- This part sits in the head of a hook that rides on a curtain rod, and takes the rod's load from two rollers.
- Datum: the point where the head's two legs meet. They slope down by 30° to front and rear; s runs down a leg, t stands square above it.
- Rollers: 16 across, 19 long over their hubs, centred at s = 10.4, t = 7.8.
- Pins: 2 across, s = -3.2 to 26.8, pushing upward with 16 N each.
- Hook: tray 24.4 wide; bosses 31 to front and rear, tops 2.6 below the datum, for 2.2 mm screws. At the rear only, a wall across the tray leaves a gap 7.6 wide in front of the boss. Ribs lie 0.15 below the pins' ends.
- Hood: two legs 4.2 wide at the middle, outer faces 8.3 from the centre, must snap in 10.1 above the datum.
- Assembly: rollers and pins are dropped in while the part lies on its back.
- Indoors; 200,000 a year.

The rod pushes the pins upward, so the carrier lies over them and is screwed down into the hook. The load passes from pin to carrier to two screws, and the hood carries none of it.

The pins lie in slots 2.16 mm wide on the underside, with a flared mouth. Turned on its back, the part becomes a tray into which rollers and pins are simply dropped. Ribs in the hook then keep the pins from dropping out, so no clips hold them. The slots' side walls stand parallel to the direction of opening, so the mould forms them without slides.

While the part lies on its back, the slots slope down toward the middle, where the hood's legs pass. A single gap for both legs would cut away the wall between the slots. The first pin could then slide nearly 4 mm, but its outer end rests on only 2.6 mm, so it would slip off its seat. So each leg has its own opening, with a web 6.4 mm wide between them. The web reaches from 7 to 11.5 mm above the datum, and clears the hook's rib below it by 0.2 mm. The slots run into it from both sides, up to a wall 1 mm thick in the middle, which stops a pin within 0.3 mm. Above the web the gap widens upward, so the mould needs no slide here either.

Injection-moulded PC-ABS is stiff enough at 16 N a pin. The carrier is 20.6 mm wide, with a window of 16.6 mm for each roller. Pockets core out the two bridges between the windows, to avoid thick lumps. At the middle, the side rails are cut so that the hood's legs catch under them. A tab 5.4 mm wide at each end takes a screw; the rear one passes the gap in the hook's wall.

CAD program (CadQuery, mm):

```python
"""Roller carrier. It takes the rod's load from the pins, which lie in slots on its underside. It is loaded lying on its back."""

import math
import cadquery as cq

DRAFT = 0.7
CLEAR_D = 2.4
VEE = 30
ROLLER_L = 18
ROLLER_S = 10.4
ROLLER_T = 7.8
ROLLER_WINDOW_W = 17
PIN_D = 2
PIN_L = 30
CARRIER_W, CARRIER_BOTTOM, CARRIER_TOP, CARRIER_END, CARRIER_FOOT = 20.6, 8.8, 15.5, 28.7, -8
TAB_Y, TAB_Z, TAB_W, TAB_T = 31, -2.6, 5.4, 1.8  # where the carrier is screwed down
LUG_W, LUG_BOTTOM, PIN_SLOT, PIN_MOUTH = 6.4, ROLLER_T - PIN_D / 2, (0.5, 27.8), 0.6  # the cheeks of the pins' slots, the slots' ends in y, and their lead-in
SNAP_W = 4.2
SNAP_Z = 10.3
WEB_BOTTOM, WEB_TOP = 7, 11.5  # the web between the hood's legs


def rounded_rect(width, height, radius):
    """A centred rectangle with rounded corners."""
    return cq.Sketch().rect(width, height).vertices().fillet(radius)


def on_leg(s, t):
    """y, z of a place on the head's rear leg."""
    c, n = math.cos(math.radians(VEE)), math.sin(math.radians(VEE))
    return s * c + t * n, t * c - s * n


def vee_slab(low, high, length, width):
    """The bent layer between two heights t, as far as s = length."""
    rear = [on_leg(0, low), on_leg(length, low), on_leg(length, high), on_leg(0, high)]
    front = [(-y, z) for y, z in reversed(rear)]
    return (
        cq.Workplane("YZ")
        .polyline(rear)
        .threePointArc((0, high), front[0])
        .lineTo(*front[1])
        .lineTo(*front[2])
        .lineTo(*front[3])
        .threePointArc((0, low), rear[0])
        .close()
        .extrude(width / 2, both=True)
    )


def carrier_windows():
    """The openings for the two rollers; the inner wall stands square to the pin."""
    length = CARRIER_END - 3.6
    outline = cq.Sketch().rect(ROLLER_WINDOW_W - 0.4, length).vertices(">Y").fillet(3.5)
    inner_wall = cq.Plane((0, *on_leg(ROLLER_S - ROLLER_L / 2 - 0.7, 0)), (1, 0, 0), leg_way(1))
    return (
        cq.Workplane("XY", origin=(0, length / 2, CARRIER_TOP + 1))
        .placeSketch(outline)
        .extrude(-26, taper=-DRAFT)
        .intersect(cq.Workplane(inner_wall).rect(60, 120).extrude(60))
        .mirror("XZ", union=True)
    )


def carrier_pockets():
    """They core out the two bridges."""
    return (
        cq.Workplane("XY", origin=(0, 0, CARRIER_TOP + 1))
        .pushPoints([(0, -5), (0, 5)])
        .placeSketch(rounded_rect(ROLLER_WINDOW_W - 0.4, 2.2, 0.5))
        .extrude(-4.5, taper=DRAFT)
    )


def leg_way(end):
    """Down the front (-1) or rear (1) leg of a head."""
    y, z = on_leg(1, 0)
    return 0, end * y, z


half = PIN_D / 2 + 0.08
slots = (
    cq.Workplane(cq.Plane((0, 0, 0), (-1, 0, 0), leg_way(1)))
    .moveTo(half, ROLLER_T)
    .threePointArc((0, ROLLER_T + half), (-half, ROLLER_T))
    .lineTo(-half, LUG_BOTTOM + PIN_MOUTH)
    .lineTo(-half - PIN_MOUTH, LUG_BOTTOM)
    .lineTo(-half - PIN_MOUTH, 4)
    .lineTo(half + PIN_MOUTH, 4)
    .lineTo(half + PIN_MOUTH, LUG_BOTTOM)
    .lineTo(half, LUG_BOTTOM + PIN_MOUTH)
    .close()
    .extrude(PIN_L, both=True)
    .intersect(
        cq.Workplane("XY", origin=(0, sum(PIN_SLOT) / 2, 0))
        .box(LUG_W, PIN_SLOT[1] - PIN_SLOT[0], 2 * PIN_L)
    )
    .mirror("XZ", union=True)
)

top = cq.Workplane("XY", origin=(0, 0, CARRIER_TOP + 1))
outline = (
    top.placeSketch(rounded_rect(CARRIER_W + 0.3, 2 * CARRIER_END + 0.3, 5))
    .extrude(CARRIER_FOOT - CARRIER_TOP - 1, taper=DRAFT)
)
tabs = (
    cq.Workplane("XY", origin=(0, TAB_Y, TAB_Z))
    .placeSketch(rounded_rect(TAB_W, TAB_W, 1.8))
    .extrude(TAB_T)
    .union(
        cq.Workplane("XY", origin=(0, CARRIER_END - 0.4, TAB_Z))
        .box(TAB_W, TAB_Y - CARRIER_END + 0.4, TAB_T, centered=(True, False, False))
    )
    .cut(cq.Workplane("XY", origin=(0, TAB_Y, TAB_Z)).circle(CLEAR_D / 2).extrude(TAB_T))
    .mirror("XZ", union=True)
)

carrier = (
    vee_slab(CARRIER_BOTTOM, CARRIER_TOP, 32, CARRIER_W + 1)
    .union(vee_slab(LUG_BOTTOM, CARRIER_BOTTOM + 0.5, 32, LUG_W))
    .intersect(outline)
    .cut(carrier_windows())
    .union(tabs)
    .cut(carrier_pockets())
)

# the hood's legs pass here and catch under the rails
carrier = carrier.cut(
    cq.Workplane("XY", origin=(0, 0, CARRIER_TOP + 1))
    .rect(ROLLER_WINDOW_W, SNAP_W + 0.8)
    .extrude(-12, taper=DRAFT)
).cut(
    cq.Workplane("XY", origin=(0, 0, SNAP_Z - 6))
    .box(CARRIER_W + 2, SNAP_W + 1.2, 6, centered=(True, True, False))
)

for end in (WEB_BOTTOM, WEB_TOP):  # the web between the legs, drafted both ways from the height where the mould's halves meet
    carrier = carrier.union(
        cq.Workplane("XY", origin=(0, 0, SNAP_Z))
        .rect(LUG_W, SNAP_W + 2)
        .extrude(end - SNAP_Z, taper=DRAFT)
    )

carrier = carrier.cut(slots)  # they leave a wall in the web, which keeps the pins on their outer seats

result = carrier
```
